A camera on an underwater vehicle tilts up and down about a horizontal axis, and has to see out clearly at every angle. Please design the window that surrounds it.

Two metal end caps close it. Their spigots are 139.85 mm across and 15 mm long, each with two 3 mm O-rings, and their shoulders stand 140 mm apart. The caps' flanges are 165 mm across. Everything inside fits within 137 mm diameter. A foam block leaves a round space of 169 mm diameter about the same axis.

Outside pressure reaches 15 bar. It also presses the caps together onto the window's ends. The vehicle may lie in a hot van at 50 C. Build rate: 60 a year.

The camera turns about one axis, so a plain cylinder round that axis shows it the same wall at every tilt. Cast acrylic is clear, can be turned and polished, and needs no mould.

The bore is 140 mm, to suit the spigots and their O-rings. With a 10 mm wall the outside is 160 mm, inside the caps' flanges. At 15 bar the hoop stress at the bore is 2 x 1.5 x 80² / (80² - 70²) = 12.8 MPa. Along the tube, the pressure on the ends adds about 6.4 MPa. Collapse, for a cylinder this short, is estimated at over 9 MPa of water pressure, six times the load.

The ends are square to the axis and 140 mm apart, because the caps bear on them. A 1 mm chamfer at each end of the bore leads the O-rings in without cutting them; outside, 0.5 mm takes off the sharp edge. There are no holes or grooves to start cracks.

CAD program (FreeCAD, mm):

```python
"""Camera tube."""

import FreeCAD as App
import Part
from FreeCAD import Vector

TUBE_D = 160
TUBE_BORE = 140
TUBE_L = 140


def rims(shape, diameter):
    """The circular edges of a given diameter."""
    return [e for e in shape.Edges
            if isinstance(e.Curve, Part.Circle) and abs(e.Curve.Radius - diameter / 2) < 1e-6]


tube = Part.makeCylinder(TUBE_D / 2, TUBE_L).cut(Part.makeCylinder(TUBE_BORE / 2, TUBE_L))
tube = tube.makeChamfer(1, rims(tube, TUBE_BORE))
tube = tube.makeChamfer(0.5, rims(tube, TUBE_D))

result = tube
Part.show(result)
```
